We need the piece that carries the left end of a tipping tray and tells two limit switches where the tray is. Measure from the tray's axis at the outer face of the chamber wall's boss.

The boss has a 9.3 mm bore. The tray's hub begins 9.5 inward, with a socket 7.1 in diameter and 6 deep. Its flat is 2.55 from centre and faces up when the tray is level. A 2.9 thread-forming screw comes through from inside the tray.

Both switches lie on the boss's face plane. Their plungers are 24 from the axis and 3.2 outward, and stand 1.2 out of the cases. The case faces lie 4.5 beyond two radial lines: 40° below straight forward for the level tray, and 10° above straight rearward after it has tipped 150°. Press each plunger at least 0.5.

If a switch fails, the motor drives the piece against the case with 0.6 N·m. It runs wet and without grease. Annual quantity: 200,000.

It is a bearing that runs unlubricated and wet, so I mould it in acetal. The journal is about 9 mm across in the 9.3 bore. Beyond it, a 7.05 mm stub with a flat fills the hub's socket, so the arm can go on at only one angle. The screw bites into a 2.3 mm pilot hole, and the thick journal is cored from outside to keep its walls even.

The arm is 28 long, 8 wide and 3 thick. It runs from 1.7 to 4.7 outward, centred on the plungers. Its edge stops 0.5 short of each case, which presses the plunger 0.7.

Should a switch fail, 0.6 N·m at the arm's tip is 21 N. Over the 22 mm to the hub that gives 470 N·mm on a section of 32 mm³, about 15 MPa, which acetal bears easily. A collar standing 0.3 off the boss limits end play without rubbing hard.

CAD program (FreeCAD, mm):

```python
"""Switch paddle. z points outward from the switches' seat, x along the arm."""

import FreeCAD as App
import Part
from FreeCAD import Vector
from math import radians, tan

DRAFT, PLAY = 0.7, 0.3
TRAY_X = 75
HUB_X = 81
SHAFT_D = 7
SHAFT_FLAT = 2.5
SEAT_X = 90.5
JOURNAL_D, PADDLE_GAP, PADDLE, PADDLE_AT = 9, 1.7, (28, 8, 3), -140


def lean(height, draft=DRAFT):
    return height * tan(radians(draft))


def boss(d, height, z):
    """A drafted boss that ends at z, pointing down."""
    return Part.makeCone(d / 2, d / 2 + lean(height), height, Vector(0, 0, z))


def core(d, depth, z):
    """The core of a drafted pocket that opens upward at z."""
    return Part.makeCone(d / 2 - lean(depth), d / 2, depth, Vector(0, 0, z - depth))


def flatted(d, height, z, draft):
    """A drafted shaft down from z, with the drive flat on its +x side."""
    flat = SHAFT_FLAT + (d - SHAFT_D) / 2
    inset = lean(height, draft)
    shaft = Part.makeCone(d / 2 - inset, d / 2, height, Vector(0, 0, z - height))
    outline = Part.makePolygon([
        Vector(flat, -d, z),
        Vector(flat - inset, -d, z - height),
        Vector(d, -d, z - height),
        Vector(d, -d, z),
        Vector(flat, -d, z),
    ])
    return shaft.cut(Part.Face(outline).extrude(Vector(0, 2 * d, 0)))


paddle = Part.makeCylinder(JOURNAL_D / 2 + 1.5, PADDLE[2], Vector(0, 0, PADDLE_GAP)).fuse(
    Part.makeBox(*PADDLE, Vector(0, -PADDLE[1] / 2, PADDLE_GAP))
)
collar = Part.makeCylinder(JOURNAL_D / 2 + 1.2, 2, Vector(0, 0, PLAY))
journal = boss(JOURNAL_D - 0.2, SEAT_X - HUB_X + 1, HUB_X + 0.1 - SEAT_X)

flat_angle = PADDLE_AT - 90
shaft = flatted(SHAFT_D + 0.05, HUB_X - TRAY_X + 1, HUB_X + 1 - SEAT_X, 0.55)
shaft = shaft.rotated(Vector(0, 0, 0), Vector(0, 0, 1), flat_angle)

top = PADDLE_GAP + PADDLE[2]
hole = Part.makeCylinder(0.39 * 2.9, 30, Vector(0, 0, top - 30))

result = (
    paddle.fuse(collar)
    .fuse(journal)
    .fuse(shaft)
    .cut(core(4.8, 11, top))
    .cut(hole)
    .removeSplitter()
)
Part.show(result)
```
